- Job: the body of a friction wheel that turns round a fixed motor and carries a rubber tyre.
- Datum: the drum's rear face.
- Ball bearing 27 outside, 4 wide, from 0.2 to 4.2: 28 N across the axis, lasting. It goes in from the rear.
- Fixed sleeve inside: 22 across from 4.2 to 5.4, then 19.5.
- Coupling disc: closes the front at 31.4, with a spigot 22.6 across and 4 long, glued in. Four dogs, 4 wide and 2.4 long, at 12 mm radius, bring 0.3 N m at most.
- Tyre: bore 26, length 25.6, ending at the disc, with eight grooves 1.2 wide and 0.5 deep. It stands at 30 across and must not creep along or round.
- Housing opening: 31 across.
- 64 rpm, indoors, 100,000 a year.

Tyre, bearing and sleeve leave a thin tube, 1.6 mm thick at the front. PC-ABS suits it: it moulds accurately, and the disc can be glued to it.

The drum parts at its rear face. There a collar of 29.4 mm surrounds the bearing and also stops the tyre; it stays below the 30 mm tread, so the rod never touches it.

Only about 1.2 mm of wall lies over the bearing. The seat is therefore 27.1 mm with 24 pointed ribs that grip by 0.12 mm. Even if none of that were crushed, the wall would stretch by 0.12 / 27 = 0.4 %. Close spacing keeps the wall from bending between ribs. Creep of this grip is to be tested.

Eight ribs along the outside fill the tyre's grooves and stop it from turning. Four notches at the front take the dogs, at 6 N each, so the glue isn't the only path for the torque.

CAD program (CadQuery, mm):

```python
"""Wheel drum."""

import math
import cadquery as cq

DRAFT = 0.7
SLOPE = math.tan(math.radians(DRAFT))
PLAY = 0.2  # between mouldings that slide
BOND = 0.1  # gap of glued seats
WHEEL_FRONT = -15.5
WHEEL_REAR = 18.5
FLANGE_D = 29.4
DISC_T = 2.6
COLLAR = 5.8
MAGNETS = 4
DRUM_D = 26
DRUM_BORE = 22.8
DOG_W = 4
DOG_L = 2.4
TYRE_KEYS = 8
DRUM_L = WHEEL_REAR - WHEEL_FRONT - DISC_T
TYRE_L = DRUM_L - COLLAR
REAR_BEARING, REAR_BEARING_Y = (20, 27, 4), 18.3  # 6704
SEAT_RIBS, SEAT_RIB_R, SEAT_GRIP, SEAT_R = 24, 0.6, 0.12, 0.2  # crush ribs of the moulded seats, their interference, and the seats' corners
DRUM_SEAT_L = WHEEL_REAR - REAR_BEARING_Y + REAR_BEARING[2]


def lathe(*profile):
    """A body of revolution about Z through (radius, z)."""
    return cq.Workplane("XZ").polyline(profile).close().revolve(360, (0, 0, 0), (0, 1, 0))


def tyre_keys(width, height):
    """Ribs along the drum that keep the tyre from creeping."""
    spread = TYRE_L * SLOPE
    return (
        cq.Workplane("XY")
        .polarArray(DRUM_D / 2, 180 / TYRE_KEYS, 360, TYRE_KEYS)
        .rect(2 * (height + spread), width + 2 * spread)
        .extrude(TYRE_L, taper=DRAFT)
    )


def crush_ribs(diameter, way, start, end):
    """Pointed ribs that stand into (-1) or out of (1) a moulded seat: they and the thin wall take up the moulding's scatter, and stand close so that the wall isn't bent between them."""
    r = SEAT_RIB_R
    rib = lathe((0, start), (r / 2, start), (r - (end - start) * SLOPE, start + 0.8), (r, end + 0.1), (0, end + 0.1)).val()
    return (
        cq.Workplane("XY")
        .polarArray((diameter + way * SEAT_GRIP) / 2 - way * r, 180 / SEAT_RIBS, 360, SEAT_RIBS)
        .eachpoint(lambda loc: rib.moved(loc))
    )


seat, depth = REAR_BEARING[1] / 2 + 0.05, DRUM_SEAT_L
section = (
    cq.Sketch()
    .polygon([
        (seat + 0.3, 0), (FLANGE_D / 2 + COLLAR * SLOPE, 0), (FLANGE_D / 2, COLLAR), (DRUM_D / 2 + TYRE_L * SLOPE, COLLAR), (DRUM_D / 2, DRUM_L),
        (DRUM_BORE / 2, DRUM_L), (DRUM_BORE / 2, DRUM_L - 2.8), (DRUM_BORE / 2 + 0.35, depth + 0.5), (seat - 1.2, depth), (seat, depth), (seat + depth * SLOPE, 0.3),
        (seat + 0.3, 0),
    ])
    .vertices(cq.selectors.NearestToPointSelector((seat, depth, 0)))
    .fillet(SEAT_R)
)

# notches for the disc's dogs
notches = (
    cq.Workplane("XY", origin=(0, 0, DRUM_L))
    .polarArray(DRUM_D / 2 - 1, 180 / MAGNETS, 360, MAGNETS)
    .rect(4, DOG_W + 2 * BOND)
    .extrude(-(DOG_L + PLAY))
)

result = (
    cq.Workplane("XZ")
    .placeSketch(section)
    .revolve(360, (0, 0, 0), (0, 1, 0))
    .union(crush_ribs(REAR_BEARING[1], -1, 0.3, depth))
    .union(tyre_keys(1.2, 0.5).translate((0, 0, COLLAR)))
    .cut(notches)
)
```
